In a small turbomolecular pump, fixed magnet rings centre the top of the rotor without contact. The post hangs from a bridge in the inlet and carries them. Heights in mm are from the underside of the lowest ring.
- Rings: three, 27 x 21 x 4, at 0 to 12; they push down with 30 N.
- Clamp nut: M20 x 1, at 12 to 17.
- Safety bearing: 9 outside, 4 wide, at -3 to 1; must stay tight at 100 °C.
- Bridge: pilot bore 16 at 17.7 to 23.35, M14 x 0.5 thread above it to 26.85, then a lock nut 3 high.
- Height to be set by 0.7 either way from above, on the closed pump.
- The assembled post is lowered through rotating rings of 27.8 bore.
- Rotating shaft below -4.15, with a 3.7 tip up to 1.85; screen above 33.2.
- High vacuum; 3,000 a year.

The safety bearing decides the material. Its seat is 8.985 mm, +0.003/-0.007, and may grip by as little as 0.007 mm. An aluminium post would outgrow the steel bearing by more than that at 100 °C; stainless 304 doesn't.

Everything is round, so the post is turned from bar. A 27 mm foot, 3 mm thick, takes the magnets' push and still passes the rotating rings. Above the magnets come the M20 thread, a pilot and the M14 thread, each smaller than the last, so that rings, clamp and bridge all go on from the top.

The pilot is 15.98 mm, so the post stays centred within 0.02 mm of play while it is screwed up or down, at 0.5 mm a turn. Two flats, 12 mm apart, stand above the lock nut for a spanner. The post ends about 1.35 mm below the screen, and 0.65 mm at its highest setting.

The part in CadQuery (millimetres):

```python
"""Magnet post, upright. z = 0 is the underside of its foot, 3 mm below the underside of the lowest ring.

Constants that end in _Z or _TOP are heights from the underside of the pump.
"""

import cadquery as cq

M14F = 14  # thread diameters
M20F = 20
EDGE, LEAD_IN = 0.3, 0.7  # chamfers: broken edge, start of a thread
RELIEF_W = 1.6  # behind a thread
SLIP = 0.04  # play of a locating fit

LOWER, MIDDLE, UPPER = 5.7, 7.5, 9.3  # stage heights
STAGES = [LOWER] * 6 + [MIDDLE] * 3 + [UPPER]  # each a stator in its room, and a rotor row above it
STACK_Z = 62
BLADE_GAP = 0.7
BRIDGE_Z = STACK_Z + sum(STAGES)
ROTOR_TOP = BRIDGE_Z - BLADE_GAP
MAGNETS, MAGNET_H, MAGNET_OFFSET = 3, 4, 0.15
INNER_MAGNET_D = 27
INNER_MAGNET_BORE = 21
RETAINER_H = 10.5
OUTER_MAGNET_Z = ROTOR_TOP - RETAINER_H - MAGNETS * MAGNET_H
INNER_MAGNET_Z = OUTER_MAGNET_Z - MAGNET_OFFSET
CLAMP_Z = INNER_MAGNET_Z + MAGNETS * MAGNET_H
CLAMP_H = 5
POST_Z, POST_TOP, POST_BORE, POST_TRAVEL, POST_FLATS, POST_FLAT_H = INNER_MAGNET_Z - 3, 136.5, 7, 0.7, 12, 2
PILOT_D, PILOT_PLAY, PILOT_Z, PILOT_TOP = 16, 0.02, CLAMP_Z + CLAMP_H, BRIDGE_Z - POST_TRAVEL
POST_RELIEFS = (18.6, CLAMP_Z - 0.6 - POST_Z), (13.2, PILOT_TOP - POST_Z)  # root diameter, height
SAFETY_D = 9
SAFETY_H = 4
SAFETY_GRIP = 0.015
BODY_D = 91

safety_r = (SAFETY_D - SAFETY_GRIP) / 2
magnet_r = (INNER_MAGNET_BORE - SLIP) / 2
pilot_r = (PILOT_D - PILOT_PLAY) / 2

# Half section: out, up the outside, down the inside
POST = [
    (safety_r, 0.2),
    (safety_r + 0.2, 0),
    (INNER_MAGNET_D / 2, 0),
    (INNER_MAGNET_D / 2, INNER_MAGNET_Z - POST_Z),
    (magnet_r, INNER_MAGNET_Z - POST_Z),
    (magnet_r, CLAMP_Z - 1.6 - POST_Z),
    (M20F / 2, CLAMP_Z - 0.6 - POST_Z),
    (M20F / 2, PILOT_Z - LEAD_IN - POST_Z),
    (M20F / 2 - LEAD_IN, PILOT_Z - POST_Z),
    (pilot_r, PILOT_Z - POST_Z),
    (pilot_r, PILOT_TOP - EDGE - POST_Z),
    (pilot_r - EDGE, PILOT_TOP - POST_Z),
    (M14F / 2, PILOT_TOP - POST_Z),
    (M14F / 2, POST_TOP - EDGE - POST_Z),
    (M14F / 2 - EDGE, POST_TOP - POST_Z),
    (POST_BORE / 2, POST_TOP - POST_Z),
    (POST_BORE / 2, SAFETY_H),
    (safety_r, SAFETY_H),
]

blank = cq.Workplane("XZ").polyline(POST).close().revolve(360, (0, 0, 0), (0, 1, 0))
for root, groove_z in POST_RELIEFS:
    groove = (
        cq.Workplane("XY", origin=(0, 0, groove_z))
        .circle(BODY_D / 2)
        .circle(root / 2)
        .extrude(RELIEF_W)
    )
    blank = blank.cut(groove)

count = 2
across = POST_FLATS
height = POST_FLAT_H
z = POST_TOP - POST_FLAT_H - POST_Z

flats = (
    cq.Workplane("XY", origin=(0, 0, z))
    .rarray(2 * across, 1, count, 1)
    .rect(across, 2 * across)
    .extrude(height)
)

result = blank.cut(flats)
```
